- This lever pushes a robot's bumper forward and tells an infrared light barrier when the bumper is knocked.
- Datum: robot's centre on the floor, front at -y, left at -x.
- Pivot: a 4.8 mm spigot at (-28, -108), from z = 28 to 31.3, under a washer.
- Bumper: inner face at radius 136.9, to be touched 40 degrees left of straight ahead; it comes back up to 4 mm.
- Housing wall between radius 121.5 and 124.3, with an opening about 13 mm wide at (-74.5, -98), up to z = 32.
- Spring: 6 mm outside, 5.1 mm inside, along y at x = -58, z = 29.5, from y = -89 to -73; 2 N.
- Light barrier: slot 5 mm wide along x at y = -83, open below from z = 31.5 to 39; beam at x = -28, clear at rest.
- Stop on the chassis: face at x = -31.65, y = -87.5 to -85, up to z = 31.
- 50,000 a year.

Acetal slides well on the spigot and against the bumper. It has to be carbon-black, because natural acetal lets infrared through and the flag would not block the beam.

The lever is a flat 3 mm plate, moulded in a simple tool parted at its flat side. From the pivot it runs inside the wall to an elbow at (-60, -94), then turns outward and crosses the wall through the opening. Its tip has a 3 mm radius. The spring acts 30 mm from the pivot and the tip 58 mm, so 2 N gives about 1 N at the bumper. A 3.2 mm nib holds the spring.

A second arm, 6 mm wide, rests on the stop and carries the flag up to z = 38. At rest the flag's edge is less than 1 mm beside the beam. Swinging 3.8 degrees at a radius of 25 mm moves it 1.7 mm, across the beam.

The model, in CadQuery:

```python
"""Left bumper lever."""

import math
import cadquery as cq

THICK_WALL = 3  # floor and bumper
DRAFT = 0.6
BODY_R = 140
BUMPER_Z = 20
SPIGOT_D = 4.8
LEVER_PIVOT, LEVER_ELBOW, LEVER_TIP_ANGLE, LEVER_TIP_R = (28, -108), (60, -94), 40, 3
LEVER_Z = 28
LEVER_T = 3
FLAG_Y = -83
FLAG_TOP = 38
FLAG_ARM_X = (25.5, 31.5)
LEVER_SPRING_X = 58
LEVER_SPRING_Y = -89


def polar(radius, angle, centre=(0, 0)):
    return centre[0] + radius * math.cos(math.radians(angle)), centre[1] + radius * math.sin(math.radians(angle))


LEAN = math.tan(math.radians(DRAFT))
LEVER_TIP = polar(BODY_R - THICK_WALL - (LEVER_Z + LEVER_T - BUMPER_Z) * LEAN - LEVER_TIP_R, LEVER_TIP_ANGLE - 90)


def oblong(x0, x1, y0, y1, z=LEVER_Z):
    return cq.Workplane("XY", origin=((x0 + x1) / 2, (y0 + y1) / 2, z)).rect(x1 - x0, y1 - y0)


def belted(a, ar, b, br):
    """The outline of a belt round two circles, each a centre and a radius."""
    dx, dy = b[0] - a[0], b[1] - a[1]
    heading = math.degrees(math.atan2(dy, dx))
    spread = math.degrees(math.acos((ar - br) / math.hypot(dx, dy)))
    return (
        cq.Workplane("XY", origin=(0, 0, LEVER_Z))
        .moveTo(*polar(ar, heading - spread, a))
        .lineTo(*polar(br, heading - spread, b))
        .threePointArc(polar(br, heading, b), polar(br, heading + spread, b))
        .lineTo(*polar(ar, heading + spread, a))
        .threePointArc(polar(ar, heading + 180, a), polar(ar, heading - spread, a))
        .close()
    )


def make_right_bumper_lever():
    """Carbon-black, so that its flag stops the sensor's infrared."""
    top = LEVER_Z + LEVER_T
    flag_arm = oblong(*FLAG_ARM_X, LEVER_PIVOT[1], FLAG_Y + 2).extrude(LEVER_T).edges("|Z").fillet(1)
    spring_seat = oblong(
        LEVER_SPRING_X - 4, LEVER_SPRING_X + 4, LEVER_ELBOW[1] - 1, LEVER_SPRING_Y
    ).extrude(LEVER_T)
    spring_peg = (
        oblong(LEVER_SPRING_X - 1.6, LEVER_SPRING_X + 1.6, LEVER_SPRING_Y - 2, LEVER_SPRING_Y + 4)
        .extrude(LEVER_T)
        .edges("|Z")
        .fillet(1)
    )
    flag = oblong(
        LEVER_PIVOT[0] + 0.6, LEVER_PIVOT[0] + 3.2, FLAG_Y - 0.7, FLAG_Y + 0.7, top
    ).extrude(FLAG_TOP - top, taper=DRAFT)
    pivot_hole = (
        cq.Workplane("XY", origin=(*LEVER_PIVOT, LEVER_Z))
        .circle((SPIGOT_D + 0.2) / 2)
        .extrude(LEVER_T)
    )
    return (
        belted(LEVER_PIVOT, 5, LEVER_ELBOW, 4)
        .extrude(LEVER_T)
        .union(belted(LEVER_ELBOW, 3.8, LEVER_TIP, LEVER_TIP_R).extrude(LEVER_T))
        .union(flag_arm)
        .union(spring_seat)
        .union(spring_peg)
        .union(flag)
        .cut(pivot_hole)
    )


result = make_right_bumper_lever().mirror("YZ")
```
